Two of these stand on the robot's turret, one outside each arm beam. Each carries a shoulder pin and the lower end of a gas balancer. One shape should serve both sides.

Datum: shoulder axis, x forward, z up; depth counts outward from the mounting face.

- Foot: flat face from x −68 to 28, down to the floor at z −98, with M8 threads at x −56, −20 and 16, z −88.
- Shoulder pin: 29.96 mm, with a 58 mm flange outside and three M4 screws on a 44 mm circle, one at the top. It carries 2.4 kN.
- Balancer pin: stands on the outside at x 160, z 44, held by an M10 screw. It takes 1,200 N in any direction in the plane, 37 mm out from the outer face.
- Room: the beam's cover sweeps 3 mm inside the mounting face, and its screw heads only 0.25 mm; the balancer's body begins at depth 18.

Outdoors. 24 a year.

The cheek is a flat bracket with loads in and beside its plane. It is laser-cut from 12 mm 7075 plate, which fits the 18 mm of room, and the 30 mm pin seat is then bored on the mill. All holes go right through, so the plate can be turned over for the other side.

The balancer's point lies far forward of the foot, so an arm reaches out to it. Its neck is 25.8 mm deep at the narrowest. There 1,200 N at up to 65 mm gives 78 N m, or 59 MPa in the plane. The load's 43 mm offset from the plate's middle adds at most 83 MPa across it. Together they make 142 MPa, which leaves this alloy a wide margin for jolts.

The 12 mm thickness also gives the M10 screw more than one diameter of thread. Large radii join the arm to the body.

The part in FreeCAD (millimetres):

```python
"""Turret cheek. The origin is on the shoulder axis, in the mounting face: x is forward, y is up (the brief's z), and z is the depth outward."""

import FreeCAD as App
import Part
from FreeCAD import Vector
import math

CLEAR = {3: 3.4, 4: 4.5, 5: 5.5, 6: 6.6, 8: 9, 10: 11}
DECK_Z = 288
DECK_T = 12
RING_Z = DECK_Z + DECK_T
RING_H = 40
BASE_T = 12
BASE_TOP = RING_Z + RING_H + BASE_T
SHOULDER_Z = 450
SHOULDER_UP = SHOULDER_Z - BASE_TOP
CHEEK_T = 12
CHEEK_FEET = (-56, -20, 16)
CHEEK = [(-68, -SHOULDER_UP), (28, -SHOULDER_UP), (36, -42, 12), (110, -28, 80), (178, -8, 35), (186, 68, 24), (136, 68, 22),
         (134, 4, 20), (85, -4, 40), (35, 46, 40), (-62, 46, 12)]
CAP_BOLTS = (44, 3, 90)
BALANCER_FOOT = (160, 44)


def turn(point, angle):
    c, s = math.cos(math.radians(angle)), math.sin(math.radians(angle))
    return point[0] * c - point[1] * s, point[0] * s + point[1] * c


def circle_of(bolts):
    d, count, first = bolts
    return [turn((d / 2, 0), first + 360 * k / count) for k in range(count)]


def level(points, z):
    return [(p[0], p[1], z) for p in points]


def outline(points):
    """A closed outline. A third number is the corner's radius."""
    corners = []
    for before, p, after in zip(points[-1:] + points[:-1], points, points[1:] + points[:1]):
        here, size = Vector(p[0], p[1], 0), p[2] if len(p) > 2 else 0
        a = (Vector(before[0], before[1], 0) - here).normalize()
        b = (Vector(after[0], after[1], 0) - here).normalize()
        half = a.getAngle(b) / 2
        back = size / math.tan(half)
        crest = here + (a + b).normalize() * (size / math.sin(half) - size) if size else None
        corners.append((here + a * back, crest, here + b * back))
    edges = []
    for (start, crest, end), following in zip(corners, corners[1:] + corners[:1]):
        if crest is not None:
            edges.append(Part.Arc(start, crest, end).toShape())
        if (following[0] - end).Length > 1e-6:
            edges.append(Part.LineSegment(end, following[0]).toShape())
    return Part.Face(Part.Wire(edges))


def holes(points, d, depth):
    """Holes whose mouths lie at the points and open upward."""
    return [Part.makeCylinder(d / 2, depth, Vector(*p), Vector(0, 0, -1)) for p in points]


def make_turret_cheek():
    cheek = outline(CHEEK).extrude(Vector(0, 0, CHEEK_T))
    cuts = holes([(0, 0, CHEEK_T)], 30, CHEEK_T)
    cuts += holes(level(circle_of(CAP_BOLTS), CHEEK_T), 4, CHEEK_T)
    cuts += holes([(x, 10 - SHOULDER_UP, CHEEK_T) for x in CHEEK_FEET], CLEAR[8], CHEEK_T)
    cuts += holes([(*BALANCER_FOOT, CHEEK_T)], 10, CHEEK_T)
    return cheek.cut(cuts)


result = make_turret_cheek()
Part.show(result)
```
